This is the bright, metallic-looking trim on the chest of a toy robot. It also keeps a button and a sensor block from falling out forward. Datum: centre of the middle sensor port, x across, z up, in mm.
- The chest is crowned. Its middle stands about 24.7, 25.3, 25 and 22 forward of the body's joint plane at z -9.5, -2.5, 10.5 and 18.5, and it falls away in bevels 7 to 11 wide to half widths of 29, 29, 25 and 22.
- Ports 6, 7.4 and 6 across at x -8.7, 0 and 8.7, joined by a bar 2.4 high, show through. So does a 6.6 square button at z 10.5, which must move freely.
- Behind the plate, the button's flange is 8.6 square and the sensor block 27.4 x 10.
- The chest's 2.2 skin has four 2.55 holes, at (±11.5, -7.7) and (±7.5, 14.8).
- Children handle it: no sharp edges.
- 100,000 a year.

The plate has to follow a curved skin, look like metal and carry its own fixings. Moulded ABS does all three and takes chrome plating, while a metal pressing would need separate pins.

It is 1.2 mm thick and lies 0.12 off the skin, so it doesn't rock on a high spot. A middle ridge stands 0.6 higher and two breast panels 0.5, which breaks up the reflection. Four 2.4 mm pegs go 3 mm in from the skin with 0.15 of play, since four pegs on one plate never match their holes exactly. Solid pegs would be twice as thick as the plate, so the face would sink over them, and chrome shows every sink. So a 1.2 hole runs from each peg's tip up to the plate's back, which leaves a wall of 0.6, half the plate's thickness. The pegs are masked in plating so that cement holds on bare ABS, and the mask fills their holes, so that no plating acid stays in them.

The openings are 0.2 larger all round than the ports and the button. That leaves the button's opening at 7 mm, well under its 8.6 flange, and the bar and ports narrower than the sensor block. Where the plate's sides run out on the sloping chest they would end in a knife edge, so the back is cut to leave a land of 0.5.

CAD program (build123d, mm):

```python
"""Chest plate, where it stands on the robot: z runs up from the ground, the middle port's centre is at x 0, z 193.5, and the front faces -y from the body's joint plane at y 0."""

import math
from bisect import bisect
from functools import cache
from itertools import accumulate
from build123d import *

WALL = 2.2
SKIN_DRAFT, DRAFT, CORE_DRAFT = 2.0, 1.0, 0.6
COVER_GAP, COVER_PEG, PEG_CORE = 0.12, 2.4, 1.2  # under a trim, the pegs that hold it, and the hole up each peg, which keeps the face from sinking
CHEST = {  # 1 is the front half, -1 the back
    1: [(153.5, -21, 21, 17, 8, 8), (157, -23.5, 23.5, 18.5, 9, 9), (162.5, -21.3, 21.3, 18.5, 8, 8), (167, -23, 23, 20.5, 9, 9), (176, -27.3, 27.3, 23, 11, 11), (184, -29.3, 29.3, 24.7, 11, 11), (191, -29, 29, 25.3, (10, 11), (10, 11)), (204, -24.8, 24.8, 25, (8, 11), (8, 11)), (212, -22.2, 22.2, 22, (7, 9), (7, 9)), (217, -20.4, 20.4, 16.5, 6, 6)],
    -1: [(153.5, -21, 21, 17, 7, 7), (157, -23.5, 23.5, 18.5, 8, 8), (162.5, -21.3, 21.3, 19.5, 6, 6), (167, -23, 23, 21, 7, 7), (176, -27.3, 27.3, 24, 9, 9), (184, -29.3, 29.3, 25.7, 9, 9), (191, -29, 29, 26, 8, 8), (204, -24.8, 24.8, 25.7, 6, 6), (212, -22.2, 22.2, 23, 5, 5), (217, -20.4, 20.4, 17.5, 5, 5)]}
RELIEF = 0.5
PORT_Z, PORT_PITCH, PORT_D, SIDE_PORT_D, PORT_BAR = 193.5, 8.7, 7.4, 6, 2.4
STANDBY = (0, 204)
STANDBY_SIZE = 6.6
CHEST_PLATE = [(6.5, 181), (14.5, 184), (21.5, 193.5), (19.5, 204), (17.5, 213), (9, 211), (5, 209.8)]  # right half
CHEST_RIDGE = [(3.5, 182), (5.5, 188), (5, 198), (5.4, 209.4)]
PECTORAL = [(6.6, 185.3), (13.3, 186.8), (19, 194), (17.4, 203.5), (15.8, 210.3), (6.6, 208)]
CHEST_PEGS, PLATE_THICK = [(11.5, 185.8), (-11.5, 185.8), (7.5, 208.3), (-7.5, 208.3)], 1.2
PLATE_LAND, PLATE_LAND_X = [(-20.3, 190), (-10, 190), (-10, 214), (-16.8, 214), (-19.4, 206), (-20.3, 197)], (15, 23)  # (y, z); blunts the back of each side edge to a land of 0.5
SIDE = Plane.YZ
FRONT = Plane.XZ
STEEL = {"core": [], "cavity": []}  # what each half of the mould must form, for the toolmaker


def tan(angle):
    return math.tan(math.radians(angle))


def polar(r, angle, about=(0, 0)):
    return about[0] + r * math.cos(math.radians(angle)), about[1] + r * math.sin(math.radians(angle))


def rect(a0, a1, s0, s1):
    return [(a0, s0), (a1, s0), (a1, s1), (a0, s1)]


def both(half):
    """An outline from its right half, given from the bottom up."""
    return half + [(-a, s) for a, s in half[::-1] if a]


def other_side(points):
    return [(-a, s) for a, s in points[::-1]]


def moved(points, by, angle=0):
    return [polar(math.hypot(a, s), math.degrees(math.atan2(s, a)) + angle, by) for a, s in points]


def inset(points, by):
    """A counter-clockwise polygon with every side moved inward."""
    out = []
    for p, q, r in zip(points[-1:] + points, points, points[1:] + points[:1]):
        m, n = (Vector(u[1] - v[1], v[0] - u[0]).normalized() for u, v in ((p, q), (q, r)))
        shift = (m + n) * (by / (1 + m.dot(n)))
        out.append((q[0] + shift.X, q[1] + shift.Y))
    return out


def corners(points, r):
    """The circles that round a counter-clockwise polygon's corners; hollow corners get a negative radius."""
    turns = [math.copysign(r, (q[0] - p[0]) * (t[1] - q[1]) - (q[1] - p[1]) * (t[0] - q[0])) for p, q, t in zip(points[-1:] + points, points, points[1:] + points[:1])]
    return [(*inset(points, turn)[k], turn) for k, turn in enumerate(turns)]


def belt(circles):
    """The outline that a belt takes round these circles, counter-clockwise."""
    ways = [math.degrees(math.atan2(b[1] - a[1], b[0] - a[0]) - math.acos((a[2] - b[2]) / math.dist(a[:2], b[:2]))) for a, b in zip(circles, circles[1:] + circles[:1])]
    edges = []
    for k, (c, d) in enumerate(zip(circles, circles[1:] + circles[:1])):
        sweep = (ways[k] - ways[k - 1]) % 360 - 360 * (c[2] < 0)
        edges.append(Edge.make_three_point_arc(*(polar(c[2], ways[k - 1] + sweep * f, c) for f in (0, 0.5, 1))))
        edges.append(Edge.make_line(polar(c[2], ways[k], c), polar(d[2], ways[k], d)))
    return Wire(edges)


def slab(plane, shape, h0, h1, draft=DRAFT, r=0):
    """A prism with this outline (points, or circles for a belt) at height h0, which narrows by the draft toward h1."""
    shape = corners(shape, r) if r else shape
    wire = lambda by: belt([(a, s, radius - by) for a, s, radius in shape]) if len(shape[0]) == 3 else Wire.make_polygon(inset(shape, by))
    if not draft:
        return Solid.extrude(Face(plane.offset(h0) * wire(0)), plane.z_dir * (h1 - h0))
    return Solid.make_loft([plane.offset(h0) * wire(0), plane.offset(h1) * wire(abs(h1 - h0) * tan(draft))], ruled=True)


def peg(plane, at, d, h0, h1, draft=DRAFT):
    """A round post, d across at height h0, which narrows by the draft toward h1."""
    base, length = Plane(plane.from_local_coords((*at, h0)), plane.x_dir.rotate(Axis((0, 0, 0), plane.z_dir), 100), plane.z_dir * (h1 - h0)), abs(h1 - h0)
    return Solid.make_cone(d / 2, d / 2 - length * tan(draft), length, base) if draft else Solid.make_cylinder(d / 2, length, base)


def through(rows, s):
    """The row at s, on curves that pass through the given rows and never overshoot them."""
    s = min(max(s, rows[0][0]), rows[-1][0])
    k = min(bisect([r[0] for r in rows], s), len(rows) - 1) - 1
    rate = lambda i: [(v - u) / (rows[i + 1][0] - rows[i][0]) for u, v in zip(rows[i], rows[i + 1])]
    slope = lambda i: [2 * p * q / (p + q) if p * q > 0 else 0 for p, q in zip(rate(max(i - 1, 0)), rate(min(i, len(rows) - 2)))]
    step = rows[k + 1][0] - rows[k][0]
    t = (s - rows[k][0]) / step
    return [(1 + 2 * t) * (1 - t) ** 2 * a + t * (1 - t) ** 2 * step * p + t * t * (3 - 2 * t) * b + t * t * (t - 1) * step * q for a, b, p, q in zip(rows[k], rows[k + 1], slope(k), slope(k + 1))]


def hull(plane, rows, side, wall=0.0, soft=3.0, crown=0.08, lying=False, count=20):
    """One half of a sculpted link, lofted through its rows, with bevels rounded over soft (0: all round) and a crowned face.
    With a wall it is the room inside, which runs past the parting face; a negative wall grows it. lying: the rows run along the plane's first axis."""
    rows = [(*r[:4], *(v for c in r[4:] for v in (c if isinstance(c, tuple) else (c, c)))) for r in rows]
    lean, floor = tan(SKIN_DRAFT), -1.5 * bool(wall)

    @cache
    def sides(s):
        _, a0, a1, h, p0, q0, p1, q1 = through(rows, s)
        h -= crown * (a1 - a0 - p0 - p1) / 2
        points = [Vector(a, v) for a, v in ((a0, 0), (a0 + lean * (h - q0), h - q0), (a0 + p0, h), (a1 - p1, h), (a1 - lean * (h - q1), h - q1), (a1, 0))]
        return [(Vector(u.Y - v.Y, v.X - u.X).normalized(), (u + v) / 2) for u, v in zip(points, points[1:])]

    def polygon(s):
        near = [(sides(round(s + wall * f, 2)), wall * math.sqrt(1 - f * f)) for f in (-0.95, -0.8, -0.6, -0.3, 0, 0.3, 0.6, 0.8, 0.95)]
        lines = [(n, (min if wall > 0 else max)(n.dot(there[k][1]) - by for there, by in near)) for k, (n, _) in enumerate(sides(round(s, 2)))]
        lines = [(Vector(0, -1), -floor), *lines, (Vector(0, -1), -floor)]
        cross = lambda m, d, n, e: Vector(d * n.Y - e * m.Y, m.X * e - n.X * d) / (m.X * n.Y - m.Y * n.X)
        for k in (2, 4):  # a bevel keeps some width
            lines[k] = lines[k][0], min(lines[k][1], lines[k][0].dot(cross(*lines[k - 1], *lines[k + 1])) - 0.35)
        points = [cross(*u, *v) for u, v in zip(lines, lines[1:])]
        return [*points[:3], (points[2] + points[3]) / 2 + Vector(0, crown * (points[3].X - points[2].X) / 2), *points[3:]]

    def section(s):
        points = polygon(s)
        flank = lambda p, q: p + (q - p) * min(soft / (q - p).length, 1 / 3)
        poles = [points[0], *(v for p, q, r in zip(points, points[1:], points[2:]) for v in ((flank(q, p), q, flank(q, r)) if soft else (q,))), points[-1]]
        shear = lean * (max(0, 1 - (s - first) / 4) - max(0, 1 - (last - s) / 4))  # the end faces have draft too
        poles = [plane.from_local_coords((*(p.X, s + shear * p.Y)[::-1 if lying else 1], side * p.Y)) for p in poles]
        return Wire([Edge.make_bspline(poles, [0] * 3 + list(range(len(poles) - 2)) + [len(poles) - 3] * 3, 3), Edge.make_line(poles[-1], poles[0])])

    first, last = rows[0][0] + wall, rows[-1][0] - wall
    fine = [first + (last - first) * k / 60 for k in range(61)]
    shapes = [polygon(s) for s in fine]
    run = [0, *accumulate(math.hypot(fine[1] - fine[0], 1.5 * max((p - q).length for p, q in zip(u, v))) for u, v in zip(shapes, shapes[1:]))]
    steps = [(min(bisect(run, at), 60) - 1, at) for at in (run[-1] * k / (count - 1) for k in range(count))]
    return Solid.make_loft([section(fine[k] + (fine[1] - fine[0]) * (at - run[k]) / (run[k + 1] - run[k])) for k, at in steps])


def height(body, plane, at, side):
    """How far a body's outside lies from the parting plane at that place."""
    hits = body.find_intersection_points(Axis(plane.from_local_coords((*at, 0)), plane.z_dir))
    return max(side * plane.to_local_coords(point).Z for point, _ in hits)


def patch(skin, plane, side, shape, proud, r=1.0, base=2):
    """A raised panel that follows the skin."""
    return skin(side, -proud) & slab(plane, shape, side * base, side * 32, CORE_DRAFT, r)


def hollow(rooms, *features):
    """Hollows the part, and leaves these bosses and ribs standing in it."""
    room = rooms[0].fuse(*rooms[1:]) if rooms[1:] else rooms[0]
    add(room.cut(*features) if features else room, mode=Mode.SUBTRACT)


def cut(*tools, steel=None):
    """Takes these away; steel names the half of the mould that forms them."""
    if steel:
        STEEL[steel] += tools
    add(list(tools), mode=Mode.SUBTRACT)


def cover(skin, plane, shape, thick, pegs, r=1.5, legs=()):
    """A trim that lies on the skin of the half on side 1, with pegs, and the legs of any hooks, that go into it."""
    tips = [height(skin(1), plane, at, 1) - WALL - 0.8 for at in pegs]
    add(patch(skin, plane, 1, shape, COVER_GAP + thick, r, base=0.6))
    hollow([skin(1, -COVER_GAP)], *[peg(plane, at, COVER_PEG, tip, 34, 0) - peg(plane, at, PEG_CORE, tip - 0.1, 34, CORE_DRAFT) for at, tip in zip(pegs, tips)], *legs)  # the holes end at the trim's back


PORTS = [(-PORT_PITCH, PORT_Z), (0, PORT_Z), (PORT_PITCH, PORT_Z)]


@cache
def chest(side, wall=0):
    return hull(FRONT, CHEST[side], side, wall, soft=4, crown=0.16 if side > 0 else 0.04, count=26)


def square(at, size):
    return moved(rect(-size / 2, size / 2, -size / 2, size / 2), at)


def ports(grow, h0, h1):
    """Three round ports, linked by a bar."""
    bar = rect(-PORT_PITCH, PORT_PITCH, PORT_Z - PORT_BAR / 2 - grow, PORT_Z + PORT_BAR / 2 + grow)
    return [peg(FRONT, at, d + 2 * grow, h0, h1, CORE_DRAFT) for at, d in zip(PORTS, (SIDE_PORT_D, PORT_D, SIDE_PORT_D))] + [slab(FRONT, bar, h0, h1, CORE_DRAFT)]


@cache
def make_chest_plate():
    with BuildPart() as plate:
        add(patch(chest, FRONT, 1, both(CHEST_RIDGE), COVER_GAP + PLATE_THICK + 0.6, 0.6))
        add([patch(chest, FRONT, 1, shape, COVER_GAP + PLATE_THICK + RELIEF) for shape in (PECTORAL, other_side(PECTORAL))])
        cover(chest, FRONT, both(CHEST_PLATE), PLATE_THICK, CHEST_PEGS)
        cut(*ports(0.2, 20, 30), slab(FRONT, square(STANDBY, STANDBY_SIZE + 0.4), 20, 30, 0, 0.8))
        cut(*[slab(SIDE, PLATE_LAND, k * PLATE_LAND_X[0], k * PLATE_LAND_X[1], 0) for k in (1, -1)])
    return plate.part


result = make_chest_plate()
```
